- Closes the top of a submerged motor, holds its shaft seal in oil, and joins motor to pump bowl. 400 a year.
- Datum: its lower mouth plane, on the vertical shaft axis.
- Below: a motor end with a 105.94 mm spigot, 10 mm high, with an O-ring; a 2 mm dowel at radius 55.2 mm, at the same angle as one tie rod; four M6 tie rods on a 130 mm circle, reaching 11 mm up.
- Inside: the rotating seal head, 24 mm across, ends at 33 mm. There it meets a ceramic seat in a rubber cup, 26 × 8 mm.
- Above: a 40 mm propeller hub starts at 62 mm, on a 12 mm shaft.
- Around: the bowl's mouth, 146 mm bore, rests at 22 mm; inside, the bowl narrows from 144 mm at 27 mm to 91 mm at 58 mm. Its four M6 screws lie on a 168 mm circle, at the tie rods' angles, and are driven from below.
- 6.9 L/s leaves downward between bowl and motor; no 12 mm finger may enter there.
- Carries the motor, less than 13 kg, in sea water.

This piece is a pressure-tight cup, a flow guide and a hanger at once. A fabricated version would put welds round the seal seat, so I cast it in 316 and turn only the seats.

The skin tapers from 114 mm to 42 mm, so the water leaves the hub smoothly. Four vanes, 4 mm thick, cross the stream and carry lugs for the bowl; the motor hangs on them. A thin ring between radius 63 and 66 mm parts the outlet into two slots under 8 mm wide. That keeps fingers out and still leaves about 4,900 mm², or 1.4 m/s.

A boss hangs from the roof and holds the seal's 26 mm seat from 33 to 41 mm. The chamber round it takes the oil. An M6 filler enters through a boss on the sloping roof, with a flat cast under it, so that drill and tap meet square faces at both ends.

The 106 mm mouth has a 1.5 mm lead-in for the O-ring. The bowl's pilot is turned 0.12 mm under its bore.

CAD program (CadQuery, mm):

```python
"""Seal housing."""

import cadquery as cq

CLEAR = {4: 4.5, 6: 6.6, 8: 9, 10: 11, 12: 13.5}  # clearance holes
LEAD, SEAL_LEAD = 0.5, 1.5  # lead-in chamfer, and its length where a seal passes
BOWL_MOUTH_D = 146
STOCK, CAST_R = 1, 1  # machining allowance and fillet of the castings
BOWL_LUG_R = 84
BOWL_LUG_W = 14
PILOT_H = 4
MOTOR_D, MOTOR_BORE, MOTOR_CORE_D, SPIGOT_L, FIT = 114, 106, 104, 10, 0.06
HUB_D = 40
VANE_SEAT = 22
NOSE_H = 60
VANE_T = 4
TIE_R = 65
TIE_BOSS_D = 13
TIE_DEPTH = 14
TRACK_L = 12
BACKING_T = 3
FACE_SEAL_D, FACE_SEAT_H, FACE_HEAD_H, NOSE_HOLE, SEAL_BOSS_D, ROOF_Z = 26, 8, 18, 16, 34, 52
FACE_SEAL_Z = TRACK_L + BACKING_T + FACE_HEAD_H
FILLER_R, FILLER_Z, FILLER_D, FILLER_DEPTH = 36, 51, 13, 10  # filled to this hole, the oil stands 7 over the seal's faces, under 16 cm3 of air
FILLER_FLAT_D, FILLER_FLAT_R = 9, 0.5  # a flat cored into the sloping roof, so that drill and tap meet square faces at both ends
NOSE_SKIN = [(MOTOR_D / 2, -STOCK), (MOTOR_D / 2, 17, 8), (HUB_D / 2 + 1, NOSE_H, 3)]
NOSE_ROOM = [(NOSE_HOLE / 2 - STOCK, NOSE_H), (NOSE_HOLE / 2 - STOCK, FACE_SEAL_Z + FACE_SEAT_H - STOCK), (FACE_SEAL_D / 2 - STOCK, FACE_SEAL_Z + FACE_SEAT_H - STOCK), (FACE_SEAL_D / 2 - STOCK, FACE_SEAL_Z),
             (SEAL_BOSS_D / 2, FACE_SEAL_Z, 1), (SEAL_BOSS_D / 2, ROOF_Z, 2), (22, ROOF_Z, 3), (MOTOR_CORE_D / 2, 16, 4), (MOTOR_CORE_D / 2, -STOCK)]
VANE = [(55, -STOCK), (BOWL_LUG_R, -STOCK), (BOWL_LUG_R, VANE_SEAT + STOCK), (BOWL_MOUTH_D / 2 + STOCK, VANE_SEAT + STOCK), (BOWL_MOUTH_D / 2 + STOCK, VANE_SEAT + PILOT_H), (70, VANE_SEAT + PILOT_H), (45, 55), (23, 55), (55, 16)]
FINGER_RING = [(63, -STOCK), (66, -STOCK), (66, 19, 1), (63, 19, 1)]  # parts the outlet into two slots under 8 wide
PIN_R = 55.2
PIN_ANGLE = 45
PIN_HOLE = 2.1
PIN_DEPTH = 4


def outline(corners):
    points = [cq.Vector(c[0], c[1], 0) for c in corners]
    sketch = cq.Sketch().face(cq.Wire.makePolygon(points, close=True))
    for c in corners:
        if len(c) > 2:
            sketch = sketch.reset().vertices(cq.NearestToPointSelector((c[0], c[1], 0))).fillet(c[2])
    return sketch.reset()


def turned(corners, plane="XZ"):
    return cq.Workplane(plane).placeSketch(outline(corners)).revolve(360, (0, 0, 0), (0, 1, 0))


def sharp_edges(part):
    """Its inside corners."""
    corners, faces = [], [(face, face.Edges()) for face in part.Faces()]
    for edge in part.Edges():
        point = edge.positionAt(0.5)
        normals = [face.normalAt(point) for face, edges in faces if any(edge.isSame(e) for e in edges)]
        if len(normals) == 2 and normals[0].dot(normals[1]) < 0.99 and part.isInside(point + (normals[0] - normals[1]).normalized() * 0.2):
            corners.append(edge)
    return corners


def nose_casting():
    """The oil chamber, with four guide vanes by which it hangs from the bowl, and a ring that keeps fingers out; its origin is the middle of its mouth."""
    section_plane, flat = cq.Plane(origin=(0, 0, 0), xDir=(-1, 0, 0), normal=(0, 1, 0)), FILLER_FLAT_D / 2
    nose = turned(NOSE_SKIN + NOSE_ROOM, section_plane).union(turned(FINGER_RING))
    vane = cq.Workplane("XZ", origin=(0, VANE_T / 2, 0)).placeSketch(outline(VANE)).extrude(VANE_T)
    for angle in range(45, 360, 90):
        nose = nose.union(vane.rotate((0, 0, 0), (0, 0, 1), angle))
    foot = cq.Workplane("XY", origin=(0, 0, -STOCK))
    nose = (
        nose
        .union(foot.polarArray(TIE_R, 45, 360, 4).circle(TIE_BOSS_D / 2).extrude(VANE_SEAT))
        .union(foot.polarArray(BOWL_LUG_R, 45, 360, 4).circle(BOWL_LUG_W / 2).extrude(VANE_SEAT + 2 * STOCK))
        # boss of the oil plug
        .union(cq.Workplane("XY", origin=(FILLER_R, 0, FILLER_Z)).circle(FILLER_D / 2).extrude(-20))
        .cut(turned([(0, -STOCK), *NOSE_ROOM[::-1], (0, NOSE_H)], section_plane))
    )
    nose = nose.newObject(sharp_edges(nose.val())).fillet(CAST_R)
    # flat under the boss
    core = turned([(0, -ROOF_Z / 2), (flat, -ROOF_Z / 2), (flat, 0, FILLER_FLAT_R), (0, 0)])
    return nose.cut(core.translate((FILLER_R, 0, FILLER_Z - FILLER_DEPTH)))


bore, pilot, seat, far = MOTOR_BORE / 2, BOWL_MOUTH_D / 2 - FIT, FACE_SEAL_D / 2, 2 * BOWL_LUG_R
mouth = cq.Workplane("XY")
nose = (
    nose_casting()
    # What a lathe takes away.
    .cut(turned([(0, -5), (far, -5), (far, 0), (bore + LEAD, 0), (bore, SEAL_LEAD), (bore, SPIGOT_L + 1), (seat + LEAD, SPIGOT_L + 1), (seat + LEAD, FACE_SEAL_Z), (seat, FACE_SEAL_Z + SEAL_LEAD), (seat, FACE_SEAL_Z + FACE_SEAT_H), (NOSE_HOLE / 2, FACE_SEAL_Z + FACE_SEAT_H), (NOSE_HOLE / 2, NOSE_H + 5), (0, NOSE_H + 5)]))
    .cut(turned([(pilot, VANE_SEAT), (far, VANE_SEAT), (far, VANE_SEAT + PILOT_H + 1), (pilot - LEAD - 1, VANE_SEAT + PILOT_H + 1), (pilot, VANE_SEAT + PILOT_H - LEAD)]))
    # M6
    .cut(mouth.polarArray(TIE_R, 45, 360, 4).circle(3).extrude(TIE_DEPTH))
    .cut(mouth.polarArray(TIE_R, 45, 360, 4).circle(2.5).extrude(TIE_DEPTH + 3))
    .cut(mouth.polarArray(BOWL_LUG_R, 45, 360, 4).circle(CLEAR[6] / 2).extrude(NOSE_H))
    .cut(cq.Workplane("XY", origin=(FILLER_R, 0, FILLER_Z)).circle(3).extrude(-FILLER_DEPTH))  # M6
    .cut(mouth.polarArray(PIN_R, PIN_ANGLE, 360, 1).circle(PIN_HOLE / 2).extrude(PIN_DEPTH))
)

result = nose
```
